At the end of a pollinating arm, one body must hold three small servos and a camera; twelve a year. From the pitch axis, x forward, it bolts to a yoke face at x = 31, 47 mm wide and 24 mm high, with screw holes at y = ±12. The servos, 36 mm long in x and 24 × 24 mm, start at x = 36, centred at y = -17, z = 16 and at 120° steps round the x axis, with plugs on their rear faces at y = -23, z = 20; a cap in front presses them back by one M3 screw on the axis. The camera, 42 × 42 × 23 mm with two M3 threads 20 mm apart in its back, must see the edge of a 29 mm pad at x = 121; the pitch drive stalls at 1.5 N m, and it is sunny.

Three servos around an axis make a shape that I would not machine, and twelve a year do not pay for a mould, so I print it in ASA with the pockets facing up. Each pocket is 24.3 mm square and 16 mm deep with 1.85 mm outer walls, and its floor has a 10 mm window for the plugs.

A 10 mm post between the servos takes the cap's screw. It has to end short of the servos' fronts, so that the cap clamps the servos before it meets the post. A print can err by 0.2 mm over the 36 mm from the pockets' floor: with a post only 0.1 mm short, the cap could stop on it and leave the servos loose. So the post ends 0.5 mm short, at x = 71.5, which leaves a gap of 0.3 mm at worst.

The camera sits outside the servos on a 7 mm wing, which turns in by 15° from 49 mm off the axis. That brings the pad's edge from about 42° off the lens axis to 27°.

The back is 5 mm thick and holds two M3 inserts. At the pitch drive's stall each is pulled with about 1.5 N m / 12 mm / 2 = 63 N.

CAD program (build123d, mm):

```python
"""Tool housing."""

from functools import cache
from math import cos, radians, sin
from build123d import *

tool_back = 31
tool_seat = 36
tool_shell = 52
yoke_screw_y = 12
tool_servo = (36, 24, 24)
tool_servo_y = -17
crank_r = 16
tool_servo_face = tool_servo_y + tool_servo[2] / 2
wing_kink, wing_t, toe_in = 49, 7, 15  # the camera is turned toward the tip, and so sees the pad's edge meet the flower
camera_w = 42
camera_screw_gap = 20
legs = (0, 120, 240)
X, Y, Z = Vector(1, 0, 0), Vector(0, 1, 0), Vector(0, 0, 1)
ON = (Align.CENTER, Align.CENTER, Align.MIN)
UNDER = (Align.CENTER, Align.CENTER, Align.MAX)


def turned(point, angle):
    x, y = point
    return (x * cos(radians(angle)) - y * sin(radians(angle)), x * sin(radians(angle)) + y * cos(radians(angle)))


def facing(point, way):
    return Location(Plane(origin=point, z_dir=way))


def holes(points, way, diameter, depth):
    """Holes into a face that looks along way."""
    with Locations(*[facing(p, way) for p in points]):
        Cylinder(diameter / 2, depth, align=UNDER, mode=Mode.SUBTRACT)


def bosses(points, way, diameter, height):
    with Locations(*[facing(p, way) for p in points]):
        Cylinder(diameter / 2, height, align=ON)


def block(xs, ys, zs, mode=Mode.ADD, radius=0, about=Axis.Z):
    """A block between two values on each axis, with the edges along one axis rounded."""
    solid = Solid.make_box(*(abs(b - a) for a, b in (xs, ys, zs)), Plane((min(xs), min(ys), min(zs))))
    add(solid.fillet(radius, solid.edges().filter_by(about)) if radius else solid, mode=mode)


def lead_in(at, way, across, size, depth=0.8):
    """Eases the mouth of a rectangular pocket in a face that looks along way."""
    face = Plane(at, across, way)
    add(Solid.make_loft([Wire.make_rect(size[0] + 2 * depth, size[1] + 2 * depth, face), Wire.make_rect(*size, face.offset(-depth))]), mode=Mode.SUBTRACT)


def both(half):
    return (-half, half)


def outline(points, radius=0, plane=Plane.XY):
    """A polygon with rounded corners, as a sketch."""
    clockwise = sum(a[0] * b[1] - a[1] * b[0] for a, b in zip(points, points[1:] + points[:1])) < 0
    with BuildSketch(plane) as sketch:
        Polygon(*(points[::-1] if clockwise else points), align=None)
        if radius:
            fillet(sketch.vertices(), radius)
    return sketch.sketch


def round_tool(points):
    """Points (y, z) of one leg, repeated for all three."""
    return [turned(p, leg) for leg in legs for p in points]


tool_servo_ys, tool_servo_zs = (tool_servo_face - tool_servo[2], tool_servo_face), (crank_r - tool_servo[1] / 2, crank_r + tool_servo[1] / 2)
tool_socket_at, tool_socket = (tool_servo_y - 6, crank_r + 4), 10  # a window on each servo's two sockets
tool_front = tool_seat + tool_servo[0]
tool_post_d, tool_post_end = 10, tool_front - 0.5  # the post ends short of the servos' fronts by more than a print errs, so that the cap clamps them
wing = Pos(tool_back + wing_t, wing_kink, 0) * Rot(0, 0, -toe_in)
camera_frame = wing * Pos(0, camera_w / 2, 0)
camera_screws = [(-wing_t, 0, z) for z in both(camera_screw_gap / 2)]


@cache
def make_tool_housing():
    (y0, y1), (z0, z1), (y, z) = tool_servo_ys, tool_servo_zs, tool_socket_at
    wing_end = [tuple((wing * Pos(x, camera_w)).position)[:2] for x in (0, -wing_t)]
    with BuildPart() as part:
        extrude(outline([(tool_back, 20), (tool_back + wing_t, 20), (tool_back + wing_t, wing_kink), *wing_end, (tool_back, wing_kink + 1)]), camera_w / 2, both=True)  # the camera's wing
        fillet([e for e in part.edges().filter_by(Plane.XY) if e.center().Y > wing_kink + camera_w - 3], 3)
        extrude(outline(round_tool([(y1 + 2, z1 + 2), (y0 - 2, z1 + 2), (y0 - 2, z0 - 2)]), 2, Plane.YZ.offset(tool_back)), tool_shell - tool_back)
        for leg in legs:
            with Locations(Rot(leg, 0, 0)):
                block((tool_seat, tool_shell), (y0 - 0.15, y1 + 0.15), (z0 - 0.15, z1 + 0.15), Mode.SUBTRACT)
                lead_in((tool_shell, tool_servo_y, crank_r), X, Y, (y1 - y0 + 0.3, z1 - z0 + 0.3), 0.4)
                block((tool_back, tool_seat), (y - tool_socket / 2, y + tool_socket / 2), (z - tool_socket / 2, z + tool_socket / 2), Mode.SUBTRACT, 1, Axis.X)
                holes([(tool_shell - 1, tool_servo_y, z1 + 2)], Z, 5, 2)
        bosses([(tool_shell, 0, 0)], X, tool_post_d, tool_post_end - tool_shell)
        holes([(tool_post_end, 0, 0)], X, 4, 7)
        holes([(tool_back, y, 0) for y in both(yoke_screw_y)], -X, 4, tool_seat - tool_back)
        with Locations(camera_frame):
            holes(camera_screws, -X, 3.4, wing_t)
    return part.part


result = make_tool_housing()
```
